A servomotor's rotor core is stacked from thin sheets, 28 mm long in all; this is the sheet for everything but the last layer. It holds ten magnets and turns at up to 5,000 rpm.

Interfaces, from the shaft axis:
- shaft seat 22.04 across, pressed into the finished stack
- stator bore 51.2 across, in which the rotor must turn freely with a small magnetic gap
- ten block magnets, evenly spaced, each 12 wide, 3 thick, 28 long and 7.6 g, slid in lengthwise
- plastic, injected afterwards, must flow along beside every magnet and lock it

As little magnet flux as possible should short-circuit inside the core. The stack must be handled as one piece before moulding. With 79 in each motor, 158,000 are needed a year.

Stamping suits 158,000 a year, and M270-35A at 0.35 mm makes up the stack in 80 layers.

The outside is 50, for a gap of 0.6 to the stator. The 22 bore gives the shaft 0.04 of interference.

Each magnet has a closed pocket with 0.05 of play, and the magnet's inner face lies 20.4 from the axis. The pocket widens on both sides of the magnet. These spaces block the short way for the flux, and the plastic flows through them. The iron bridge outside their corners is only about 0.56 thick, so it saturates and leaks little.

That bridge must also hold. At 5,000 rpm magnet and pole iron pull outward with about 70 N. Taken as a clamped beam 14.2 long, the bridge sees about 57 MPa over the stack, low for this steel.

Five half-sheared pegs on a 15 mm radius join the sheets in the die.

CAD program (CadQuery, mm):

```python
"""Rotor lamination."""

import math
import cadquery as cq

CORE_SEAT_D = 22
SHEET = 0.35
LAYERS = 80
STACK = LAYERS * SHEET
PUNCH_R = 0.2
INTERLOCK = (1.5, 0.2)  # half-sheared pegs that stack the sheets in the die: diameter, height
POLES = 10
ROTOR_D = 50
MAGNET = (3, 12, STACK)
MAGNET_AT = 20.4
MAGNET_PLAY = 0.05
BARRIER = (22.1, 6.85, 7.1)  # flux barrier: where it starts, half widths of the pocket inside and outside
CORE_INTERLOCKS = (15, 5)  # radius, count


def polar(radius, degrees):
    return radius * math.cos(math.radians(degrees)), radius * math.sin(math.radians(degrees))


ROTOR_INTERLOCKS = [polar(CORE_INTERLOCKS[0], 360 / CORE_INTERLOCKS[1] * k) for k in range(CORE_INTERLOCKS[1])]


def magnet_pocket():
    """A seat for one magnet, with a flux barrier at each side."""
    near, far, wide = MAGNET_AT - MAGNET_PLAY, MAGNET_AT + MAGNET[0] + MAGNET_PLAY, MAGNET[1] / 2 + MAGNET_PLAY
    side = [(near, wide), (BARRIER[0], wide), (BARRIER[0], BARRIER[1]), (far, BARRIER[2])]
    return (
        cq.Workplane("XY")
        .polyline([(x, -y) for x, y in side] + side[::-1])
        .close()
        .extrude(SHEET)
        .edges("|Z")
        .filter(lambda e: abs(e.Center().y) > wide + 0.1)
        .fillet(PUNCH_R)
    )


pocket = magnet_pocket()
sheet = cq.Workplane("XY").circle(ROTOR_D / 2).circle(CORE_SEAT_D / 2).extrude(SHEET)
for k in range(POLES):
    sheet = sheet.cut(pocket.rotate((0, 0, 0), (0, 0, 1), 360 / POLES * k))

pegs = cq.Workplane("XY").pushPoints(ROTOR_INTERLOCKS).circle(INTERLOCK[0] / 2).extrude(INTERLOCK[1])
sheet = sheet.cut(pegs).union(pegs.translate((0, 0, SHEET)))

result = sheet
```
